- In a small drone, the rear end of the main circuit board has no screws. This piece holds it down on a post without rattle, at each of two corners.
- Datum: the axis of a plastic pin, with z = 0 on the board's upper face.
- The pin is 1.3 mm across and comes down from a flat plastic face at z = 0.8 mm, through the board.
- That face ends 1.8 mm from the axis on one side.
- The heights of face and post can vary by about 0.1 mm.
- Load: the board's rear half, about 3 g, in a landing at 370 m/s², or roughly 0.6 N at each corner.
- Slipped over the pin by hand, either way up.
- 5 to 35 °C, for the life of the craft.
- 400,000 a year.

The gap is only 0.8 mm and varies by 0.1, so a hard spacer would either rattle or bend the board. A soft washer, squeezed for years, should keep its spring; silicone does that better than most rubbers.

It is 1.0 mm thick when free, so the 0.8 mm gap squeezes it by 20%. With a gap 0.1 mm wider it is still squeezed by 10%. At a modulus of about 2.5 MPa over some 4 mm², 20% gives 2 N, against the 0.6 N of a landing; the hardness is to be settled by test.

The hole is 1.36 mm, an easy fit on the 1.3 mm pin. The outside is 2.4 mm across at both faces and 3.0 mm in the middle. It is the same either way up, and the middle line is where the shut mould parts.

The part in build123d (millimetres):

```python
"""Board pad. Holds the circuit board's rear end down on a post; drawn free, before it is squeezed."""

import math
from build123d import *

PAD_T = 1


def outline(points, radius=0, grow=0):
    """A flat outline with rounded corners, grown or shrunk all round. A third number gives a corner its own radius."""
    threes = lambda ring: zip([ring[-1], *ring], ring, [*ring[1:], ring[0]])
    points = [b for a, b, c in threes(points) if abs((b[0] - a[0]) * (c[1] - b[1]) - (b[1] - a[1]) * (c[0] - b[0])) > 1e-9]
    if sum(a[0] * b[1] - a[1] * b[0] for a, b, _ in threes(points)) < 0:
        points.reverse()
    corners = []
    for a, b, c in threes(points):
        u, v = Vector(b[0] - a[0], b[1] - a[1]).normalized(), Vector(c[0] - b[0], c[1] - b[1]).normalized()
        at = Vector(b[:2]) + Vector(u.Y + v.Y, -u.X - v.X) * (grow / (1 + u.dot(v)))
        r, half = b[2] if len(b) > 2 else radius, math.acos(u.dot(v)) / 2
        corners.append([at - u * r * math.tan(half), at + (v - u).normalized() * r * (1 / math.cos(half) - 1), at + v * r * math.tan(half)] if r else [at])
    edges = []
    for _, corner, following in threes(corners):
        edges += [Edge.make_three_point_arc(*corner)] if len(corner) > 1 else []
        edges.append(Edge.make_line(corner[-1], following[0]))
    return Face(Wire(edges))


def turned(*points):
    """A solid of revolution about z through (radius, z) points."""
    with BuildPart() as part:
        with BuildSketch(Plane.XZ):
            add(outline(list(points)))
        revolve(axis=Axis.Z)
    return part.part


result = turned((0.68, 0), (1.2, 0), (1.5, PAD_T / 2), (1.2, PAD_T), (0.68, PAD_T))
```
